A pneumatic gripper with a flat back has to be mounted on a robot's tool flange, with room between them for its hoses. The flange face is x = 0: it has a 76 mm spigot, eight M5 threads on a 64 mm circle, the first 22.5° from +y toward +z, a 5 mm dowel at z = 32, and in its centre a rotary union with a 30 mm nose and three M4 threads on a 38 mm circle, the first at +y, from which two 6 mm hoses on 14 mm fittings and a lead must bend round and leave toward -z; the gripper has screws for M6 at y = -26 and 26, z = -45 and 45, and dowels at (0, 46) and (-31, -33). Up to 44 N m of bending and 80 N m of twist pass through it amid brass dust, for 1,200 arms a year.

The piece is a stiff hollow spacer with two accurate faces. It is milled from a block of 6061-T6 and anodised against wear and polishing dust. Aluminium keeps the load on the wrist low.

It holds the gripper 72 mm from the flange, so the hoses can turn from the union's fittings to the side. A 78 mm bore makes that room and leaves a floor 9 mm thick. The bore also lets a key reach the eight M5 screws, whose heads span 72.5 mm.

A window of 42 x 36 mm on the -z side lets the lines out.

The bore leaves only 5 mm of wall at y = ±44, but 13 mm at the top and bottom and more in the corners, where the gripper's screws and one of its dowels sit; the other dowel is in the top wall. The flange side has a recess 3 mm deep for the spigot. The hole for the flange's dowel is 5.02 mm, measured after anodising, like those for the gripper's dowels: an m6 dowel measures up to 5.012 mm, so with a hole of 5.00 mm the adapter would have to be forced on. Twist loads the M5 circle with 80 N m / 32 mm = 2.5 kN, shared by eight screws.

The model, in CadQuery:

```python
"""Gripper adapter."""

import math
import cadquery as cq

TOOL_CIRCLE, TOOL_PILOT = 64, 76  # tool flange
UNION_NOSE = 30
ADAPTER, ADAPTER_WIDTH = 72, 88
GRIPPER_D = 104
GRIPPER_DOWELS = [(0, 46), (-31, -33)]  # it goes on one way only
PORT_FACE = -GRIPPER_D / 2
DOWEL_SLIP, DOWEL_TRAVEL = 0.02, 0.6  # the piece that is set on two dowels has a hole and a slot: their width over the nominal size, which the hole for the flange's dowel shares, and the slot's room each way
CLEARANCE = {4: 4.5, 5: 5.5}
SCREW_HEAD = 9  # level at which the heads of the flange's screws bear


def hole_and_slot(spots, d, top, depth):
    """The seats for a pair of dowels: a reamed hole places the piece, and a slot in line with it keeps it from turning."""
    (y0, z0), (y1, z1) = spots
    width = d + DOWEL_SLIP
    hole = cq.Workplane("YZ", origin=(top, y0, z0)).circle(width / 2).extrude(-depth)
    slot = (
        cq.Workplane("YZ", origin=(top, y1, z1))
        .transformed(rotate=(0, 0, math.degrees(math.atan2(z1 - z0, y1 - y0))))
        .rect(width + 2 * DOWEL_TRAVEL, width)
        .extrude(-depth)
        .edges("|X")
        .fillet(d / 2 - 0.2)
    )
    return hole, slot


# block with the tool flange's pilot
result = (
    cq.Workplane("YZ", origin=(-3, 0, 0))
    .rect(ADAPTER_WIDTH, GRIPPER_D)
    .extrude(ADAPTER + 3)
    .cut(cq.Workplane("YZ", origin=(-3, 0, 0)).circle(TOOL_PILOT / 2).extrude(3))
    .faces("<X")
    .edges("%CIRCLE")
    .chamfer(0.5)
)

# main bore, and the seat of the union's nose
result = (
    result
    .cut(cq.Workplane("YZ", origin=(SCREW_HEAD, 0, 0)).circle(78 / 2).extrude(ADAPTER - SCREW_HEAD))
    .cut(cq.Workplane("YZ").circle(UNION_NOSE / 2).extrude(SCREW_HEAD + 0.5))
    .edges(cq.selectors.RadiusNthSelector(0))
    .edges("<X")
    .chamfer(1)
)

# M6 threads for the gripper, with their core holes
gripper_face = cq.Workplane("YZ", origin=(ADAPTER, 0, 0))
result = (
    result
    .cut(gripper_face.rarray(52, 90, 2, 2).circle(6 / 2).extrude(-13))
    .cut(gripper_face.rarray(52, 90, 2, 2).circle(5 / 2).extrude(-15))
)

hole, slot = hole_and_slot(GRIPPER_DOWELS, 5, ADAPTER, 8)
result = result.cut(hole).cut(slot)

# screws of the union and of the tool flange, and the flange's dowel
flange_face = cq.Workplane("YZ")
result = (
    result
    .cut(flange_face.polarArray(38 / 2, 0, 360, 3).circle(CLEARANCE[4] / 2).extrude(SCREW_HEAD))
    .cut(flange_face.polarArray(TOOL_CIRCLE / 2, 22.5, 360, 8).circle(CLEARANCE[5] / 2).extrude(SCREW_HEAD))
    .cut(flange_face.pushPoints([(0, TOOL_CIRCLE / 2)]).circle((5 + DOWEL_SLIP) / 2).extrude(SCREW_HEAD))
)

# port into the main bore
port = (
    cq.Workplane("XY", origin=(41, 0, PORT_FACE))
    .rect(42, 36)
    .extrude(-33 - PORT_FACE)
    .edges("|Z")
    .fillet(9)
)
result = result.cut(port)
```
